A hanging food-hall robot has a sealed body with three hollow legs. Each leg has two flat side plates of 304 stainless, 12 and 6 mm thick, with 109 mm between their inner faces. We need the piece that closes the leg's front, underside and back between them.

Measured as (y, z) from the robot's centre line and the body's top, the plates' edges run through (-216, -6), (-242, -356), (-242, -388), (-209, -545), (-64, -514) and (-64, -378). The four middle corners have a 14 mm outside radius. The outside must end flush with these edges. The first end meets the underside of the top plate, the last the floor plate's edge.

The leg holds a drive that reacts up to 225 Nm. It is foamed and hosed daily and must stay watertight. We need 180 a year.

The plates' edges fix the outside line, so what I choose is how to make it and how thick. Separate flats would put a weld across the leg at every corner, each one a place to leak and to grind. One strip with four bends leaves only the seams along the two plates and at the ends.

I laser-cut it from 304, like its neighbours, so that it welds to them without a change of alloy. It is 109 mm wide and 4 mm thick. With the 14 mm outside radius the inside radius is 10 mm, two and a half times the thickness, which this steel bends without cracking. All four bends have the same radius, so one set of tools does them.

The strip's outside lies on the given line and its thickness goes inward. The seams can then be ground flush, and water finds no ledge along the leg.

The model, in CadQuery:

```python
"""Leg strip.

x and y here are the robot's y and z, from its centre line and the body's top; z runs across the leg, from the inner face of the 12 mm plate.
"""

import math
import cadquery as cq

SHOULDER_R, SHOULDER_DROP = 150, 458
TOP_T, FLOOR_T, WALL_T, SEAT_T, STRIP_T = 6, 6, 6, 12, 4
WALL_X = 169
SEAT_X = 42
BODY_H = 384
LEG_TOP_Y, KNEE_Y, KNEE_Z, LEG_INNER_Y = -216, -242, -356, -64
COVER_TILT, COVER_W, COVER_H, COVER_RISE, COVER_R = 12, 151, 178, 16, 14


def sin(degrees):
    return math.sin(math.radians(degrees))


def cos(degrees):
    return math.cos(math.radians(degrees))


def turned(point, degrees):
    return (point[0] * cos(degrees) - point[1] * sin(degrees), point[0] * sin(degrees) + point[1] * cos(degrees))


def on_wall(u, v):
    """A point given about the drive's shaft, in the tilted axes of the cover that goes over its motor, as the robot's (y, z)."""
    y, z = turned((u, v), COVER_TILT)
    return (y - SHOULDER_R, z - SHOULDER_DROP)


COVER_BOTTOM = COVER_RISE - COVER_H / 2
LEG_FOOT = on_wall(-COVER_W / 2, COVER_BOTTOM)
LEG_HEEL = (LEG_INNER_Y, LEG_FOOT[1] + (LEG_INNER_Y - LEG_FOOT[0]) * sin(COVER_TILT) / cos(COVER_TILT))
LEG_SHIN = (KNEE_Y, LEG_FOOT[1] + (LEG_FOOT[0] - KNEE_Y) * cos(COVER_TILT) / sin(COVER_TILT))
LEG_PATH = [(LEG_TOP_Y, -TOP_T), (KNEE_Y, KNEE_Z), LEG_SHIN, LEG_FOOT, LEG_HEEL, (LEG_INNER_Y, FLOOR_T - BODY_H)]
SEAT_BACK_X = SEAT_X + SEAT_T
STRIP_W = WALL_X - WALL_T - SEAT_BACK_X


def left_of(points, distance):
    """The corners of the path that runs at a distance to the left of the given one."""
    normals = []
    for (x0, y0), (x1, y1) in zip(points, points[1:]):
        length = math.hypot(x1 - x0, y1 - y0)
        normals.append(((y0 - y1) / length, (x1 - x0) / length))
    corners = []
    for (x, y), m, n in zip(points, normals[:1] + normals, normals + normals[-1:]):
        k = distance / (1 + m[0] * n[0] + m[1] * n[1])
        corners.append((x + k * (m[0] + n[0]), y + k * (m[1] + n[1])))
    return corners


def round_corners(body, corners, radius):
    """Fillet the edges that stand across the strip at the given corners."""
    edges = [body.edges(cq.selectors.NearestToPointSelector((x, y, STRIP_W / 2))).val() for x, y in corners]
    return body.newObject(edges).fillet(radius)


# the metal lies left of the path
inner_path = left_of(LEG_PATH, STRIP_T)

strip = cq.Workplane("XY").polyline(LEG_PATH + inner_path[::-1]).close().extrude(STRIP_W)
strip = round_corners(strip, LEG_PATH[1:-1], COVER_R)
strip = round_corners(strip, inner_path[1:-1], COVER_R - STRIP_T)

result = strip
```
